This is the visible underside of the robot's tower, above the open space where the laser scanner turns. All heights are down from the underside of the tower's aluminium base plate, which is 354 × 468 mm; positions are from its centre.

The scanner is 76 mm across, its top is 76 mm down and it scans at 94 mm. Nothing thicker than 10 mm should be able to lodge on its top, and the scan must stay free. Four 20 mm posts pass at 164 across and 197 along. Beside the two rear ones a cable trunk passes at 151 and 178, with plugs up to 18 mm across. The plate has 4.5 mm holes at 19 across and 42 along, four in all. A band round the plate leaves 360 × 474 mm inside. Four ABS corner covers get glued to your part from below, reaching in to 119 across and 146 along. Each has two upright pegs, 5.6 mm across where they pass your part, at 154 across and 211 along and at 141 across and 160 along. 120 a year, painted.

The gap over the scanner decides the shape. The part starts flat against the plate and dips in the middle to 68 mm down, 8 mm above the scanner's head and 26 mm above its scan plane.

A dish this size at 120 a year is a thermoforming job: 3 mm ABS, which also bonds to the corner covers. The slopes are at most 49 degrees from level, so the sheet leaves its tool easily, and the dip stiffens it.

The flat rim is 354 × 468 mm, as large as the plate, and so 3 mm clear of the band on each side. Four slots, 21 mm wide, run from each post to the trunk's place beside it. They clear the posts and let the finished harness through, and with four alike the ceiling fits either way round. Eight 6 mm holes take pegs on the corner covers. In the middle, four screw holes line up with the plate's, so that spacers can hang the dish where it would sag. Each has a shallow 9 mm seat for its screw head.

CAD program (build123d, mm):

```python
"""Ceiling. z = 0 is the rim's underside, 3 mm below the underside of the plate; BEAM_Z, BOSS_Z and the other heights in the constants are from the ground."""

from functools import cache
from math import atan, tan
from build123d import *

WALL = 3  # all formed ABS covers
CLEAR = {3: 3.4, 4: 4.5, 5: 5.5, 6: 6.6, 8: 9, 12: 13}
TRUNK_HOLE = 21
POST_X = 164
POST_Y = 197
DUCT_X, DUCT_Y = 151, 178
BEAM_W = 366
BEAM_D = 480
BEAM_R = 35
BEAM_Z = 471
BEAM_PLAY = 3  # round plate and ceiling, inside the band; the formed band strays by 1.2 a side
VAULT = [(BEAM_Z, 173, 230, 25), (415, 124, 74, 35)]  # z, half width, half depth, corner
VAULT_EDGE, BOSS_Z, BOSS_R0, BOSS_R1, HANGERS, HANGER_SEAT = 9, 406, 53, 67, (19, 42), (9, 0.5)
PILLAR = [(280, 199, -277, 45, (114, -141), (173, -273), (199, -176)), (BEAM_Z, BEAM_W / 2, -BEAM_D / 2, BEAM_R, (119, -146), (162, -237), (BEAM_W / 2, -177))]
HEAD_PEGS = [(0, 74, 465), (1, 27, 448)]
PEG_HOLE = 6
PEG_INSET = 3.6
UP = (Align.CENTER, Align.CENTER, Align.MIN)


def four(x, y, cx=0, cy=0):
    return [(cx + i * x, cy + j * y) for i in (-1, 1) for j in (-1, 1)]


def holes(points, d, plane=Plane.XY, depth=None):
    """Plain holes in the part being built: through, or to a depth on both sides of the plane."""
    with Locations(*[plane.location * Pos(*p) for p in points]):
        Hole(d / 2, depth)


def rounded(z, half_w, half_d, r):
    with BuildSketch(Plane.XY.offset(z)) as plan:
        RectangleRounded(2 * half_w, 2 * half_d, r)
    return plan.sketch.face()


def ducts():
    """A slot above each corner cover, for its post and a trunk with its plugs."""
    post, duct = Vector(POST_X, POST_Y), Vector(DUCT_X, DUCT_Y)
    with BuildSketch() as plan:
        SlotCenterPoint((post + duct) / 2, duct, TRUNK_HOLE)
        mirror(about=Plane.YZ)
        mirror(about=Plane.XZ)
    return plan.sketch


def peg_place(face, run, z):
    """Where a peg of the front right corner cover passes the ceiling's surface."""
    low, high = PILLAR
    rise = (z - low[0]) / (high[0] - low[0])
    inner, outer = (Vector(low[k]) * (1 - rise) + Vector(high[k]) * rise for k in (4, 5 + face))
    way = (outer - inner).normalized()
    return inner + way * run + Vector(-way.Y, way.X) * (-PEG_INSET if face else PEG_INSET) + Vector(0, 0, z)


def peg_holes(pegs):
    return [(*at, place.Z) for peg in pegs for place in [peg_place(*peg)] for at in four(place.X, place.Y)]


@cache
def vault(wall=0):
    """The ceiling's hollow, down from the band's lower edge; a wall moves each crease along its bisector."""
    (top, *rim), (low, *floor) = VAULT
    shift = [wall * tan(atan((top - low) / (a - b)) / 2) for a, b in zip(rim[:2], floor[:2])]
    rows = [rounded(z - BEAM_Z + wall, w - shift[0], d - shift[1], r - shift[1]) for z, w, d, r in VAULT]
    cone = wall * tan(atan((low - BOSS_Z) / (BOSS_R1 - BOSS_R0)) / 2)
    with BuildPart() as body:
        loft(rows, ruled=True)
        fillet(body.edges().group_by(Axis.Z)[0], VAULT_EDGE - wall)
        with Locations((0, 0, BOSS_Z - BEAM_Z + wall)):
            Cone(BOSS_R0 - cone, BOSS_R1 - cone, low - BOSS_Z, align=UP)
    return body.part


def beam_lining():
    """The outline of what lies inside the band."""
    return rounded(0, *(size - WALL - BEAM_PLAY for size in (BEAM_W / 2, BEAM_D / 2, BEAM_R)))


outer, inner, flange, keyholes = vault(), vault(WALL), beam_lining(), ducts()
with BuildPart() as p:
    extrude(flange, WALL)
    add(outer)
    add(inner, mode=Mode.SUBTRACT)
    extrude(keyholes, 100, both=True, mode=Mode.SUBTRACT)
    holes([at[:2] for at in peg_holes(HEAD_PEGS)], PEG_HOLE)
    holes(four(*HANGERS), CLEAR[4])
    holes(four(*HANGERS), HANGER_SEAT[0], Plane.XY.offset(BOSS_Z - BEAM_Z), HANGER_SEAT[1])

result = p.part
```
